Under the hollow steering arm of an outboard, an opening gives access to the throttle sensor and wiring, and it needs a removable cover, 150 a year. Measured forward from the arm's hinge, the opening runs from 63 to 195 mm and is 58 mm wide at most; the arm's flat underside there is 76 mm wide. Four bosses for 2.9 mm tapping screws stand 69 and 178 mm forward, 32 mm either side of the centreline. A hand lifting the arm may press on the cover with 100 N. Spray gets in and must be able to run out again.

The cover is a plain plate without a gasket: 2 mm aluminium 5052, laser-cut, deburred and powder coated against salt. Water has to drain, and a plate that closed the whole opening wouldn't ensure that: the narrow joint round its edge can hold water back. So it has two 6 mm holes on the centreline, 68 and 183 mm forward of the hinge, one near each end of the opening.

It is 135 by 74 mm. Lengthwise it runs from 61 to 196 mm, just past both ends of the opening. Across, it stops 1 mm inside the arm's sides, so no metal edge stands out under the hand, and its corners are rounded to 6 mm.

Over the 58 mm opening, 100 N in the middle makes 100 × 58/4 = 1,450 N mm. A strip as wide as the span has a modulus of 39 mm³, so the stress is about 37 MPa, far below the alloy's yield. Both drain holes lie outside that strip.

The four screw holes are cut at 3.4 mm, 0.5 mm wider than the screws, for the tolerance of the arm. Powder 0.06 to 0.1 mm thick on their walls takes 0.12 to 0.2 mm of that, which keeps at least 0.3 mm after coating. Holes of 3.2 mm would be left with only 0.1 to 0.18 mm.

CAD program (build123d, mm):

```python
"""Tiller plate."""

from build123d import *

SIDES = (-1, 1)  # port, starboard


def oblong(x0, x1, half, radius, half_aft=None):
    half_aft = half_aft or half
    return [(x0, -half, radius), (x1, -half_aft, radius), (x1, half_aft, radius), (x0, half, radius)]


LID_HOLE = 3.4  # before powder coating
LID_THICK = 2
TILLER_HALF = 38
TILLER_ROOM = (-195, -63)
TILLER_SCREWS = [(x, s * (TILLER_HALF - 6)) for x in (-69, -178) for s in SIDES]
TILLER_DRAIN_D, TILLER_DRAINS = 6, [(-68, 0), (-183, 0)]  # one near each end of the opening


def outline(corners, inset=0):
    """A polygon with a radius at each corner, moved inward by inset."""
    with BuildSketch() as face:
        Polygon(*[c[:2] for c in corners], align=None)
        for x, y, radius in corners:
            if radius:
                fillet(face.vertices().sort_by_distance((x, y, 0))[0], radius)
        if inset:
            offset(amount=-inset, kind=Kind.INTERSECTION)
    return face.sketch


face = outline(oblong(TILLER_ROOM[0] - 1, TILLER_ROOM[1] + 2, TILLER_HALF - 1, 6))
holes = TILLER_SCREWS
d = LID_HOLE
thick = LID_THICK

with BuildPart() as piece:
    extrude(face, thick, dir=(0, 0, 1))
    with Locations(*holes):
        Hole(d / 2)
    with Locations(*TILLER_DRAINS):
        Hole(TILLER_DRAIN_D / 2)

result = piece.part
```
